The tilting camera of a small drone lies in open saddles. This visible panel must keep it there and dress the gap round it. Datum: the tilt axis at mid-width; x left, y aft, z up.
- Camera head: 18.9 mm wide, 9.7 mm radius behind; ahead of y −2 its top stands 11.4 mm high. It turns from level to 90° down.
- Trunnions: 4 mm across, on posts between x 9.9 and 10.9 mm each side. The posts end 1 mm below the axis, where they are 4.2 mm wide, and are 7.1 mm wide at their foot, z −9.5, where the frame's top lies.
- Top cover, fitted last from above: window 22.2 mm wide, rear edge at y 7.4, the lip's underside there at z 12.4.
- A hard landing, taken as 100 g, throws the 5 g head upward with 5 N.
- High-gloss black, without paint.
- 100,000 a year.

Gloss without paint means a polished mould, and black ABS copies its surface well. The part becomes a bridge: a 1 mm roof on two legs 1.15 mm thick. With their draft the legs stand 9.8 mm from the middle at the axis, which leaves the head 0.3 mm a side there.

Each leg has a slot, open at the bottom, that slips over post and trunnion. It is 4.2 mm wide at the trunnion and ends 2.1 mm above the axis, so the trunnion is shut in with 0.1 mm of play. The 5 N of a hard landing divides between the two legs.

The roof's inside lies at z 10.6, lower than the head's 11.4 mm top. So I cut the roof away ahead of y −1.7. Its rear edge steps up to z 12.4 and lies under the cover's lip. The cover traps the panel there, and no screw shows.

The part in FreeCAD (millimetres):

```python
"""Nose panel. The gloss panel over the head; its legs line the cheeks and hold the trunnions down.

The origin is the aircraft's, not the brief's datum: the tilt axis lies at y = -54, z = 29. The axes point the same way.
"""

import math

import FreeCAD as App
import Part
from FreeCAD import Vector

WALL = 1
DRAFT = 0.5
SEAM_Z = 19.5
NOSE_Y = -66
WINDOW_Y = -46.6
WINDOW_LIP = 41.4
PIVOT_Y, PIVOT_Z = -54, 29
HEAD_SPLIT = 3
TRUNNION_D = 4
PRONG_Y = -58.4  # front of the lower frame, beside the camera
FORK_IN, FORK_OUT = 9.9, 10.9  # faces of the walls that carry the trunnions
PANEL_Z, PANEL_REAR = 40.6, -45.4


def narrowing(height):
    """How far a drafted face leans in over a height."""
    return height * math.tan(math.radians(DRAFT))


def prism(half_width, y0, y1, z0, z1):
    """A block across the middle plane, its sides narrowing from z0 to z1."""
    top = half_width - narrowing(z1 - z0)
    points = [(-half_width, z0), (half_width, z0), (top, z1), (-top, z1)]
    wire = Part.makePolygon([Vector(x, y0, z) for x, z in points + points[:1]])
    return Part.Face(wire).extrude(Vector(0, y1 - y0, 0))


def across(points, x0, x1):
    """A side view in (y, z), drawn from x0 to x1."""
    wire = Part.makePolygon([Vector(x0, y, z) for y, z in points + points[:1]])
    return Part.Face(wire).extrude(Vector(x1 - x0, 0, 0))


def trunnion_post(play=0):
    """Side view of a post that carries a trunnion; with play, the slot in the nose panel that goes over it."""
    neck = TRUNNION_D / 2 + 0.1 + play
    return [(PIVOT_Y - neck - 1.6, SEAM_Z - 1), (PIVOT_Y + neck + 1.6, SEAM_Z - 1), (PIVOT_Y + neck, PIVOT_Z - 1), (PIVOT_Y - neck, PIVOT_Z - 1)]


def trunnion_slot():
    """The round-topped slot that goes over the trunnions."""
    r = (TRUNNION_D + 0.2) / 2
    left, right = Vector(-12, PIVOT_Y - r, PIVOT_Z), Vector(-12, PIVOT_Y + r, PIVOT_Z)
    down = Vector(0, 0, -2)
    sides = Part.makePolygon([left, left + down, right + down, right])
    top = Part.Arc(right, Vector(-12, PIVOT_Y, PIVOT_Z + r), left).toShape()
    return Part.Face(Part.Wire(sides.Edges + [top])).extrude(Vector(24, 0, 0))


# the rear edge leans forward with the draft
PANEL_SIDE = [(PANEL_REAR, SEAM_Z), (PANEL_REAR - narrowing(WINDOW_LIP - SEAM_Z), WINDOW_LIP), (WINDOW_Y - 2, WINDOW_LIP), (WINDOW_Y - 2.6, PANEL_Z), (NOSE_Y + 8, PANEL_Z), (NOSE_Y + 4.6, 39.3), (NOSE_Y + 2.9, 36), (NOSE_Y + 2.6, 22.5), (PRONG_Y - 1, SEAM_Z)]


def nose_panel_room():
    """Between the panel's legs, and the slots that go over the posts and trunnions."""
    room = prism(FORK_IN - 0.05, NOSE_Y, PANEL_REAR + 2, SEAM_Z, PANEL_Z - WALL)
    return room.multiFuse([across(trunnion_post(0.1), -12, 12), trunnion_slot()]).removeSplitter()


panel = across(PANEL_SIDE, -12, 12)
panel = panel.common(prism(FORK_OUT + 0.1, NOSE_Y - 1, PANEL_REAR + 1, SEAM_Z, 43))
panel = panel.cut(nose_panel_room())

half_width = FORK_IN - 0.25
window = Part.makeBox(2 * half_width, PIVOT_Y - HEAD_SPLIT + 1.3 - NOSE_Y, 43 - (PANEL_Z - 2), Vector(-half_width, NOSE_Y, PANEL_Z - 2))
panel = panel.cut(window)

result = panel.removeSplitter()
Part.show(result)
```
